A technician pushes a thumb tab near the front of a server rail's inner member, and a pawl far behind it has to lift. Design the part that joins them. Measure from the member's front end and mid-height.

The tab covers x 40 to 61 and has two 2.5 mm studs at x 45 and 56, y 10.8. The pawl turns about x 394, y −7.6. Its ramp wants a round of 2 mm radius, centred at x 376, y −4.8, that moves 2.2 mm rearward and no further, and never forward of rest. A spring (4.2 mm outside, 3.2 mm bore) lies along y 4.7 from x 378 to the pawl at x 392, and should return both.

Four pins with 5 mm shoulders stand at x 76, 197, 310 and 421, y 10.8. A second sliding part lies on top, and the member's web is 0.1 mm below. The web is flat to y 14.7. Force is about 17 N. The edges won't be deburred. 200,000 a year.

The force is small and the distance long, so a flat strip will do: 1 mm S235, 387 mm long and 7.4 mm wide, pierced and blanked across the coil and zinc plated.

Four slots run on the pins. Each is 7.2 mm long on a 5 mm shoulder, which gives the 2.2 mm stroke. They are set forward of the pins, so at rest the pins already touch their rear ends and the link can only go rearward.

At x 374 to 378 a finger 4.2 mm wide reaches across the member to the pawl's ramp, with its end rounded to 2 mm. The same finger seats the spring, on a tongue 2.4 mm wide and 4 mm long that enters the coil. One spring therefore returns the link and the pawl.

The tab's stud holes are countersunk underneath, because the staked ends must not drag on the web. The sheared edges stay down in the channel, and the thumb touches only the tab.

The part in CadQuery (millimetres):

```python
"""Release link. The blue tab pushes it back: it lifts the front pawl, and the server can go in."""

import cadquery as cq

LINK_T = 1
PLAY = 0.2
INNER_STROKE = 380
SINK = 0.6
FIT = 0.1
SHOULDER = 5
STUD = 2.5
SPRING_L = 14
SPIGOT_W = 2.4
LINK_SPIGOT_L = 4
LOCK_END = 52
BLOCK_L = 8
NOSE_L = 37
INNER_X = LOCK_END - BLOCK_L - NOSE_L                                         # the inner member, pushed home
LOCK_X = LOCK_END - BLOCK_L / 2 - INNER_X + INNER_STROKE
PAWL_X = 27
PAWL_Y = -7.6
PAWL_ARM = 2
LINK_Y = 10.8
LINK_W = 7.4
LINK_STROKE = 2.2
SPRING_Y = 4.7
FINGER_R = 2
FINGER_Y = 2.8
LINK_GUIDES = [(x, LINK_Y) for x in (76, 197, 310, LOCK_X)]
SPRING_X = PAWL_X + PAWL_ARM
BLUE_X = 40
TAB_STUDS = (5, 16)

start = BLUE_X + 1
end = LOCK_X + 7

seat, foot, top, tip = LOCK_X - SPRING_X - SPRING_L, LINK_Y - LINK_W / 2, LINK_Y + LINK_W / 2, PAWL_Y + FINGER_Y - FINGER_R
back = seat - 2 * FINGER_R - PLAY

# the tongue that centres a spring
spigot = [
    (seat, SPRING_Y - SPIGOT_W / 2),
    (seat + LINK_SPIGOT_L, SPRING_Y - SPIGOT_W / 2),
    (seat + LINK_SPIGOT_L, SPRING_Y + SPIGOT_W / 2),
    (seat, SPRING_Y + SPIGOT_W / 2),
]
finger = [(back, foot), (back, tip), (seat, tip), *spigot, (seat, foot)]


def at_seat(edge):
    """Whether an upright edge stands on the face that the spring pushes."""
    return abs(edge.Center().x - seat) < 0.01


def at_tip(edge):
    """Whether an upright edge stands at the end of the finger."""
    return abs(edge.Center().y - tip) < 0.01


link = (
    cq.Workplane("XY")
    .polyline([(start, top), (start, foot), *finger, (end, foot), (end, top)])
    .close()
    .extrude(LINK_T)
)
link = link.edges("|Z").filter(lambda e: not at_seat(e) and not at_tip(e)).fillet(0.8)
link = link.edges("|Z").filter(lambda e: at_seat(e) and not at_tip(e)).fillet(0.3)
link = link.edges("|Z").filter(at_tip).fillet(FINGER_R)

slots = (
    cq.Workplane("XY")
    .pushPoints([(x - LINK_STROKE / 2, y) for x, y in LINK_GUIDES])
    .slot2D(SHOULDER + LINK_STROKE, SHOULDER + PLAY)
    .extrude(LINK_T)
)

result = (
    link.cut(slots)
    .faces("<Z")
    .workplane(origin=(BLUE_X, LINK_Y, 0))
    .pushPoints([(x, 0) for x in TAB_STUDS])
    .cskHole(STUD + FIT, STUD + 2 * SINK, 90)
)
```
